One rear corner of a paper crumpler's roller head hangs from the stand by this short pin. Take the inner face of the head plate as zero and outward as positive. The plate fills 0 to 10 mm, with a 15.9 mm bore and a set screw. A hanger on the stand holds a plastic bush of 16 mm bore from 72 to 84 mm. On the same axis, a bar of the swinging roller frame ends at -29 mm and must never be touched. The pin carries up to 100 N of steady weight and does not turn. Outward of the hanger nothing is in the way. The yearly need is one.

A rod right across the head would be simpler, but the swinging bar occupies the same axis, so this has to be a stub. It ends at -15 mm, which leaves 14 mm to that bar. Outward it runs to 138 mm, well through the hanger, and is 153 mm long.

Ground C45 shafting of 15.875 mm fits both bores as bought. Nothing rolls on it, so it need not be hardened. Taken as a cantilever from the middle of the hanger, 100 N × 73 mm gives 7.3 N m, or 19 MPa.

The work is one saw cut to length and a 0.8 mm chamfer at each end. The plate's set screw holds it, so the pin needs no shoulder.

The part in OpenSCAD (millimetres):

```openscad
// Rear stub left. Z runs inward from the pin's outer end; the head plate's inner face lies at z = 138.

$fn = 96;

ROD = 15.875;
LEAD_IN = 0.4;

d = ROD;
left = -421;
right = -268;

module chamfered_rod(d, length, chamfer) {
    r = d / 2;
    rotate_extrude()
        polygon([
            [0, 0],
            [r - chamfer, 0],
            [r, chamfer],
            [r, length - chamfer],
            [r - chamfer, length],
            [0, length]
        ]);
}

chamfered_rod(d, right - left, 2 * LEAD_IN);
```
